Behind a crawler's idler, one part must pass the tensioner's thrust from a single push bar to the two sliding blocks that hold the idler's shaft. Use the blocks' rear faces and the idler's axle height as datum. Each block covers 58 to 94 mm from the middle and has M12 threads at 76 mm, 27 above and below the axle. The push bar is 50 mm thick, with a 19.5 mm pilot 10 mm long; it is welded on 10 mm above the axle's height.

Everything slides 60 mm backward in a shock, when the thrust can reach 125 kN. A fixed rib, which only the push bar passes, stands 94 mm behind the blocks' faces. The frame's walls are 190 mm apart and the guide rails 92 mm. Mud gets in. 120 a year.

With 60 mm of travel inside 94 mm, the part and its screw heads may take up 34 mm. I use 30 mm S355 plate and sink the four M12 heads in counterbores 13 mm deep. Heads standing proud by 12 mm would hit the rib before the stroke ends.

The outline is 186 × 86 mm, which leaves 2 mm to each wall and 3 mm to each rail. The laser cuts it; holes and counterbores are milled. A 20 mm hole takes the push bar's pilot and places it for welding.

Under thrust the plate bows forward and bears on the blocks' inner edges, 58 mm out. The bar spreads its push, so the lever is about 46 mm: 62.5 kN × 46 mm = 2.9 kN m. Across the hole the section modulus is 9.9 cm³, hence about 290 MPa. That is close to the yield of such thick plate, and acceptable only for a rare shock.

CAD program (build123d, mm):

```python
"""Yoke. Its face at z = 0 lies on the blocks; z points backward, and y counts upward from the idler's axle.
Its screws are sunk, so that it can come right up to the rib behind it."""

from build123d import *

FRAME_HALF = 105
WALL = 10
INSIDE = FRAME_HALF - WALL
BLOCK_HALF = 45
YOKE_T = 30
YOKE_SCREWS = (76, 27)
YOKE_SCREW = (12, 35)
YOKE_COUNTERBORE = (20, 13)
PUSH_BAR_PILOT = (20, 10)
SPRING_LIFT = 10  # height of the push bar's middle above the idler's axle
CLEARANCE = {8: 9, 10: 11, 12: 13.5, 14: 15.5, 16: 17.5}

with BuildPart() as yoke:
    with BuildSketch():
        RectangleRounded(2 * (INSIDE - 2), 2 * (BLOCK_HALF - 2), 6)
        with Locations((0, SPRING_LIFT)):
            Circle(PUSH_BAR_PILOT[0] / 2, mode=Mode.SUBTRACT)
    extrude(amount=YOKE_T)
    with Locations((0, 0, YOKE_T)):
        with GridLocations(2 * YOKE_SCREWS[0], 2 * YOKE_SCREWS[1], 2, 2):
            CounterBoreHole(CLEARANCE[YOKE_SCREW[0]] / 2, YOKE_COUNTERBORE[0] / 2, YOKE_COUNTERBORE[1])

result = yoke.part
```
